The forearm roll of a robot is driven through two gear stages. This shaft joins them: it carries the first stage's wheel and drives the last gear. Positions run along the shaft from the outer face of the rear bearing.

- 0 to 7 mm and 46 to 53 mm: ball bearings 608, 8 x 22 x 7 mm.
- 8 to 17 mm: wheel with a 10 mm bore and a 3 mm keyway.
- 29 to 43 mm: last gear, 126 teeth, module 1, profile shift −0.3, at a centre distance of 70 mm; the ratio must be 9:1.
- Peak torque at the last gear is 110 N·m, in both directions.
- Up to 580 rpm, in oil.
- The play at the last gear is to be 0.02 mm, and the bearings' bores cannot be moved.

Yearly need: 1,200.

A ratio of 9:1 to 126 teeth means 14 teeth, which fits the 70 mm centre distance. At 14 teeth an unshifted pinion would be undercut, so it gets +0.3, which also matches the gear.

At peak the teeth carry 110 / 0.063 = 1,750 N. On 14 mm of width that bends them with about 1,750 / (14 × 0.33) = 380 MPa, hence 16MnCr5, case-hardened. The pinion is cut on the shaft, as its 12.1 mm root leaves no room for a bore and key. It is 16 mm wide, 1 mm over the gear at each end. The collars beside it are 11.8 and 11 mm, below the root, so the hob runs out freely.

Bending at the pinion is about 18 N·m on 174 mm³, or 100 MPa. The front bearing, with some 1.4 kN, is the real limit.

The wheel's seat is 10.02 mm, a press fit backed by a key. Shafts are sorted by tooth thickness to set the play.

The part in CadQuery (millimetres):

```python
"""Lay shaft, along Z; the brief's 0, the outer face of the rear bearing, is at Z = 115."""

import math
import cadquery as cq


class Gear:
    def __init__(self, module, teeth, shift=0):
        self.module = module
        self.teeth = teeth
        self.shift = shift

    @property
    def pitch(self):
        return self.module * self.teeth / 2

    @property
    def tip(self):
        return self.pitch + self.module * (1 + self.shift)


def polar(radius, angle):
    return radius * math.cos(math.radians(angle)), radius * math.sin(math.radians(angle))


ROLL_PINION = Gear(1, 14, 0.3)
BACKLASH = 0.01  # off each tooth
TIGHT = 0.02
K5 = 0.01
GEAR_FLOOR = 122
NOSE_FACE = 160
ROLL_GEAR_AT = 144
LAY_WHEEL_AT = 123
LAY_WHEEL_WIDTH = 9


def half_tooth(gear, radius):
    """Half the angle that an involute tooth takes up at a radius."""
    pressure = math.radians(20)
    base = gear.pitch * math.cos(pressure)
    here = math.acos(min(base / radius, 1))
    thick = gear.module * (math.pi / 2 + 2 * gear.shift * math.tan(pressure)) - BACKLASH
    return math.degrees(thick / (2 * gear.pitch) + math.tan(pressure) - pressure - math.tan(here) + here)


def tooth_gaps(gear, z0, z1):
    """The gaps of a spur gear, to be cut from its blank; the first tooth points along X."""
    root, base = gear.tip - 2.25 * gear.module, gear.pitch * math.cos(math.radians(20))
    radii = [max(root, base), (max(root, base) + gear.tip) / 2, gear.tip + 0.1]
    step, foot = 360 / gear.teeth, half_tooth(gear, radii[0])
    gaps = cq.Workplane("XY", origin=(0, 0, z0)).circle(gear.tip + 1).moveTo(*polar(root, -foot))
    for k in range(gear.teeth):
        rise, fall = ([polar(r, k * step + side * half_tooth(gear, r)) for r in radii] for side in (-1, 1))
        if base > root:
            gaps = gaps.lineTo(*rise[0])
        gaps = gaps.threePointArc(rise[1], rise[2]).lineTo(*fall[2]).threePointArc(fall[1], fall[0])
        if base > root:
            gaps = gaps.lineTo(*polar(root, k * step + foot))
        gaps = gaps.threePointArc(polar(root, (k + 0.5) * step), polar(root, (k + 1) * step - foot))
    return gaps.close().extrude(z1 - z0)


CHAMFER = 0.3
BEARING_R = (8 + K5 / 2) / 2
WHEEL_R = (10 + TIGHT) / 2
COLLAR_R = 11.8 / 2
NOSE_R = 11 / 2
LAY = [  # (radius, z)
    (0, GEAR_FLOOR - 7),
    (BEARING_R - CHAMFER, GEAR_FLOOR - 7),
    (BEARING_R, GEAR_FLOOR - 7 + CHAMFER),
    (BEARING_R, GEAR_FLOOR),
    (WHEEL_R - CHAMFER, GEAR_FLOOR),
    (WHEEL_R, GEAR_FLOOR + CHAMFER),
    (WHEEL_R, LAY_WHEEL_AT + LAY_WHEEL_WIDTH),
    (COLLAR_R - CHAMFER, LAY_WHEEL_AT + LAY_WHEEL_WIDTH),
    (COLLAR_R, LAY_WHEEL_AT + LAY_WHEEL_WIDTH + CHAMFER),
    (COLLAR_R, ROLL_GEAR_AT - 1),
    (ROLL_PINION.tip - CHAMFER, ROLL_GEAR_AT - 1),
    (ROLL_PINION.tip, ROLL_GEAR_AT - 1 + CHAMFER),
    (ROLL_PINION.tip, NOSE_FACE - 1 - CHAMFER),
    (ROLL_PINION.tip - CHAMFER, NOSE_FACE - 1),
    (NOSE_R, NOSE_FACE - 1),
    (NOSE_R, NOSE_FACE + 1 - CHAMFER),
    (NOSE_R - CHAMFER, NOSE_FACE + 1),
    (BEARING_R, NOSE_FACE + 1),
    (BEARING_R, NOSE_FACE + 8 - CHAMFER),
    (BEARING_R - CHAMFER, NOSE_FACE + 8),
    (0, NOSE_FACE + 8),
]

# DIN 6885 A; floor and reach count from the shaft's axis.
KEY_WIDTH = 3
KEY_LENGTH = 8
KEY_FLOOR = 3.2
KEY_REACH = 6.4
KEY_AT = LAY_WHEEL_AT + 4.5

keyway = (
    cq.Workplane("YZ", origin=(KEY_FLOOR, 0, KEY_AT))
    .slot2D(KEY_LENGTH, KEY_WIDTH, 90)
    .extrude(KEY_REACH - KEY_FLOOR)
)

result = (
    cq.Workplane("XZ")
    .polyline(LAY)
    .close()
    .revolve(360, (0, 0, 0), (0, 1, 0))
    .cut(tooth_gaps(ROLL_PINION, ROLL_GEAR_AT - 1, NOSE_FACE - 1))
    .cut(keyway)
)
```
